Job: the carriage plate that rolls along the router's bridge and carries the whole upright tool axis on its front. 100 a year.

Datum is the plate's middle; "across" is square to the travel. The bridge is an 80 mm wide rail, and the plate runs 1.5 mm in front of it. Four 24 mm wheels on M5 axles sit 50.2 mm across and 29 mm along. The two on one side stand on eccentric spacers, whose 7.1 mm lips turn in the plate and reach 2.5 mm into it. A nut block hangs behind on two M5 screws, 10 mm each side along the across direction and 7 mm off the middle line. The bridge has front slots 30 mm each side of its middle, free for end stops.

The tool axis has an 80 mm wide rail that must lie flat on the front. Its slots run across, 10 and 30 mm from the middle, and its screws must be reachable with the machine assembled. Each axle sees up to 125 N along it.

The tool rail covers the middle of the front face, so no screw head may stand out there. I use 6 mm plate in 6061-T6, milled in two set-ups, with 10.5 mm counterbores 2 mm deep. Low heads of 1.5 mm sink out of the way, and 4 mm of metal stays under them, more than the 2.5 mm lips need.

The tool rail is screwed on from behind. At 54 mm across, the four fixing holes lie above and below the 80 mm bridge, where a key gets in. They are counterbored 1.5 mm on the rear face, so a 10 mm screw reaches 5.5 mm into the slot.

Axle holes are 5.1 mm on the fixed side and 7.2 mm for the eccentric lips. Two M5 threads 30 mm each side of the middle take stop pins that run in the bridge's front slots. One each side of the screw keeps a stall from twisting the carriage.

The outline is 127 x 88 mm with 4 mm corners, which leaves 8 mm outside the axle counterbores.

The part in CadQuery (millimetres):

```python
"""Wide plate, for the bridge: its large wheels run outside the bridge's rail.
X is across, Y along the travel, and Z = 0 is the rear face, toward the bridge."""

import cadquery as cq

PITCH = 20
RAIL_W = 4 * PITCH
SLOT_MOUTH = 9.2
SLOTS = [(k - 1.5) * PITCH for k in range(4)]
M5, M5_CLEAR, M5_CLOSE = 5, 5.5, 5.1
BREAK = 0.3
WHEEL_FLAT = 5.8
LARGE_WHEEL = dict(d=24, w=10.2, seat=16, press=0.07, bearing_w=5, rib=14)  # two bearings 625
WHEEL_PRELOAD = 0.06  # set by the eccentrics, with the carriage in its place
WHEEL_SINK = (SLOT_MOUTH - WHEEL_FLAT) / 2 + WHEEL_PRELOAD
OUTER_TRACK = RAIL_W / 2 + LARGE_WHEEL["d"] / 2 - WHEEL_SINK
WHEELBASE = 58
ECC_HOLE = 7.2
PLATE_T = 6
PLATE_R = 4
PLATE_CBORE_D, PLATE_CBORE = 10.5, 2
WIDE_PLATE_W, WIDE_PLATE_L = 127, 88
FIXING_X, FIXING_CBORE = 54, 1.5  # the screws of the tool rail lie above and below the bridge, where a key reaches them
FIXING_HOLES = [(x, y) for x in (-FIXING_X, FIXING_X) for y in SLOTS[1:3]]
STOP_PINS = [(x, 0) for x in (SLOTS[0], SLOTS[3])]  # two screws whose tips run in the bridge's front slots, one each side of the lead screw
BLOCK_BOLTS = [(-10, -7), (10, -7)]


def axle_holes(track, sets=(0,)):
    """The plain axles, and those on eccentrics, for a set of four wheels about each of these places."""
    return [[(side * track, y + s * WHEELBASE / 2) for y in sets for s in (-1, 1)] for side in (-1, 1)]


fixed, eccentric = axle_holes(OUTER_TRACK)
part = (
    cq.Workplane("XY")
    .box(WIDE_PLATE_W, WIDE_PLATE_L, PLATE_T, centered=(True, True, False))
    .edges("|Z")
    .fillet(PLATE_R)
    .faces("|Z")
    .edges()
    .chamfer(BREAK)
)
for spots, d in ((fixed + BLOCK_BOLTS, M5_CLOSE), (eccentric, ECC_HOLE), (STOP_PINS, M5)):
    part = (
        part.faces(">Z")
        .workplane(origin=(0, 0, 0))
        .pushPoints(spots)
        .cboreHole(d, PLATE_CBORE_D, PLATE_CBORE)
    )
part = part.faces(">Z").workplane(origin=(0, 0, 0)).pushPoints(FIXING_HOLES).hole(M5_CLEAR)

result = part.cut(
    cq.Workplane("XY").pushPoints(FIXING_HOLES).circle(PLATE_CBORE_D / 2).extrude(FIXING_CBORE)
)
```
